- Rim of the upright pot that holds an acoustic beacon behind a plough's board.
- Datum: the pot's axis, at the board's top edge.
- Pot tube: 114 outside, 102 inside; ends below this rim.
- Beacon: 100 diameter, 7 kg, drawn out upwards for charging.
- A loose retaining plate, 8 thick, lies on top. Two M12 × 25 screws hold it, 76 to either side of the axis along the board.
- Board's back face: 65 from the axis.
- Nothing may stand above the datum except the retaining plate, its screws and the beacon's head.
- Load: handling knocks of 10 g, about 0.7 kN upwards.
- Sea water to 3,000 m. Four needed each year.

The tube's 6 mm wall is too thin to take a screw, so the rim supplies the threads. It is a 190 × 130 mm plate of S355, 15 thick.

Fifteen millimetres gives an M12 screw 1.25 diameters of thread, far more than 0.7 kN needs, and the threads survive repeated charging. The 25 mm screw passes the 8 mm retaining plate and comes out 2 mm below. At 76 mm from the axis it runs down outside the tube, 13 mm away from it.

The bore is 102 mm, the same as the tube's, so the beacon slides past without a step. Half the width is 65 mm, which brings one long edge against the board's back for its weld.

The plate is cut flat, welded to the board and the tube, and tapped afterwards.

CAD program (build123d, mm):

```python
"""Pot collar, drawn about its middle plane: the brief's datum lies on its top face, at z = 7.5. x runs along the board."""

from build123d import *

LINER = 6
SKIN = 15
SMALL_SCREW = 12
POT = 114
POT_PLATE = (190, 130)
POT_SCREW_X = 76


def holes(d, *points):
    with Locations(*points):
        Circle(d / 2, mode=Mode.SUBTRACT)


t = SKIN
bore = POT - 2 * LINER
screw = SMALL_SCREW

with BuildPart() as part:
    with BuildSketch():
        Rectangle(*POT_PLATE)
        holes(bore, (0, 0))
        if screw:
            holes(screw, (-POT_SCREW_X, 0), (POT_SCREW_X, 0))
    extrude(amount=t / 2, both=True)

result = part.part
```
